Six places in a powered leg frame need the same small retainer on the end of a 12 mm shaft. Four are bevel pinions on gearmotor shafts; two are ankle pins.

- Each shaft has an M4 thread in its end, for a button screw with a head 2.2 mm high.
- Pinion: its bore is 12 mm, and the roots of its teeth begin at 19.3 mm diameter. Screw head and retainer have 5 mm of room beyond the shaft's end.
- Ankle: the pin ends flush with the bracket, whose 12 mm hole opens to 13 mm at its mouth.
- It keeps pinion or pin from walking off. The gears push the pinion away from it, into the pinion's bearing, and no working force acts along the ankle pin.
- Grease at the pinions; floor dirt and wet cleaning at the ankles.
- 360 a year.

It has to reach past a 13 mm hole mouth and stay inside a 19.3 mm tooth root. An outside diameter of 16 mm leaves a 1.5 mm ring to bear on the ankle bracket and 1.65 mm of clearance to the roots. A standard large M4 washer is only 12 mm across and would slip into the hole.

The part only retains, so 1.5 mm is stiff enough. With the screw's head it takes 3.7 of the 5 mm available in front of the pinion. The hole is 4.5 mm for the M4 screw.

Stainless steel 304 stands wet floors without a coating that could flake into the gears. It is laser-cut from sheet and tumbled to remove the burr, so that it lies flat on the shaft's end.

The model, in CadQuery:

```python
"""End washer."""

import cadquery as cq

CLEAR = {3: 3.4, 4: 4.5, 5: 5.5, 6: 6.6}  # ISO 273 medium
END_WASHER = (16, 1.5)


def make_end_washer():
    d, thickness = END_WASHER
    return (
        cq.Workplane("XY")
        .circle(d / 2)
        .circle(CLEAR[4] / 2)
        .extrude(thickness)
    )


result = make_end_washer()
```
